Design the corner post of an outdoor switchgear housing. One part must fit all four corners, with a door or a fixed panel on either wall. Sizes run from the housing's outer corner, along each wall and inward.

- It stands on the base rails and carries the head rails, 1,960 mm above them.
- Doors and panels begin 85 mm from the corner and lap the post by 20 mm.
- Three hinge pins are welded inside it, 68 mm along and 12.5 mm in, on seats 20 mm across. The hinges are 750 mm apart, the middle one at half the post's height.
- Each hinge arm is 50 mm high and is lifted 45 mm to go on its pin. It leaves toward the door 55 to 59 mm in.
- Fixed panels hang on 4 mm cleats, welded to the post's side at that same depth.
- Snow puts 33.5 kN on the roof; allow a quarter of it, 8.4 kN.
- Rain reaches the outside. 800 a year.

Hinges inside the post and a closed face outside suggest folded sheet. I use 2.5 mm S235, laser-cut so that the hinge windows cost little, then folded and painted with the frame.

Each outer face is 105 mm wide: 85 mm shown and 20 mm under the door's edge. From there a flange turns 65 mm inward. That is deep enough to weld on the cleats, which lie 55 to 59 mm in. The two flanges don't meet, so the inner corner stays open for welding the pins.

Each flange has three windows, from 10 mm behind the face to its free edge, through which the arms swing. They are 105 mm high: 50 for the arm, 45 to lift it onto its pin, and 5 spare at each end. Both flanges have them, so that one part fits every corner.

At a window about 540 mm² of steel remains. The 8.4 kN gives 8,400 / 540 = 16 MPa there, so the windows don't endanger the post.

The model, in build123d:

```python
"""Corner post."""

from build123d import *

def span(size, middle=0):
    return middle - size / 2, middle + size / 2


def row(count, pitch, middle=0):
    return [middle + (k - (count - 1) / 2) * pitch for k in range(count)]


BASE_H = 120
HEAD_H = 70
HEAD_TOP = 2150
HEAD_Z = HEAD_TOP - HEAD_H
CORNER_SHOWN = 85
LAP = 20
CORNER_W = CORNER_SHOWN + LAP
POST_T = 2.5
CORNER_DEEP = 65
HINGE_ZS = row(3, 750)
HINGE_H = 50
HINGE_PIN_L = 45
HINGE_WINDOW = (10, 68)
X, Y, Z = Vector(1, 0, 0), Vector(0, 1, 0), Vector(0, 0, 1)
ACROSS = {"X": (Plane.YZ, X), "Y": (Plane.XZ, Y), "Z": (Plane.XY, Z)}


def outline(*corners):
    """A polygon; a corner's third number is its radius."""
    with BuildSketch(mode=Mode.PRIVATE) as sketch:
        Polygon(*[c[:2] for c in corners], align=None)
        for u, v, radius in (c for c in corners if len(c) > 2):
            fillet(sketch.vertices().sort_by_distance((u, v, 0))[0], radius)
    return sketch.sketch


def folded(path, t, radius=None):
    """The section of bent sheet: the path runs along one face, with the metal on its left. A corner's third number is its inner radius."""
    points, insides = [Vector(p[:2]) for p in path], [p[2] if len(p) > 2 else radius or t for p in path]
    ways = [(b - a).normalized() for a, b in zip(points, points[1:])]
    near, far = [], []
    for point, inside, before, after in zip(points, insides, [ways[0], *ways], [*ways, ways[-1]]):
        other = point + Z.cross(before + after) * (t / (1 + before.dot(after)))
        turn = before.cross(after).Z
        radii = ([], []) if abs(turn) < 1e-9 else ([inside + t], [inside]) if turn > 0 else ([inside], [inside + t])
        near.append((point.X, point.Y, *radii[0]))
        far.append((other.X, other.Y, *radii[1]))
    return outline(*near, *far[::-1])


def pad(axis, sketch, start, end, mode=Mode.ADD):
    """Extrudes a sketch along an axis. Its coordinates are (y, z) for X, (x, z) for Y and (x, y) for Z."""
    plane, way = ACROSS[axis]
    extrude(Pos(way * min(start, end)) * (plane * sketch), amount=abs(end - start), dir=way, mode=mode)


def block(xs, ys, zs, mode=Mode.ADD):
    with Locations((min(xs), min(ys), min(zs))):
        Box(*(abs(b - a) for a, b in (xs, ys, zs)), align=Align.MIN, mode=mode)


def notch(xs, ys, zs):
    block(xs, ys, zs, Mode.SUBTRACT)


def hinge_windows():
    """High enough to lift an arm onto its pin."""
    return [(z - HINGE_H / 2 - 5, z + HINGE_H / 2 + HINGE_PIN_L + 5) for z in HINGE_ZS]


w, deep = CORNER_W, CORNER_DEEP
with BuildPart() as p:
    pad("Z", folded([(deep, w), (0, w), (0, 0), (w, 0), (w, deep)], POST_T), *span(HEAD_Z - BASE_H))
    for zs in hinge_windows():
        notch((HINGE_WINDOW[0], w), (HINGE_WINDOW[0], w), zs)

result = p.part
```
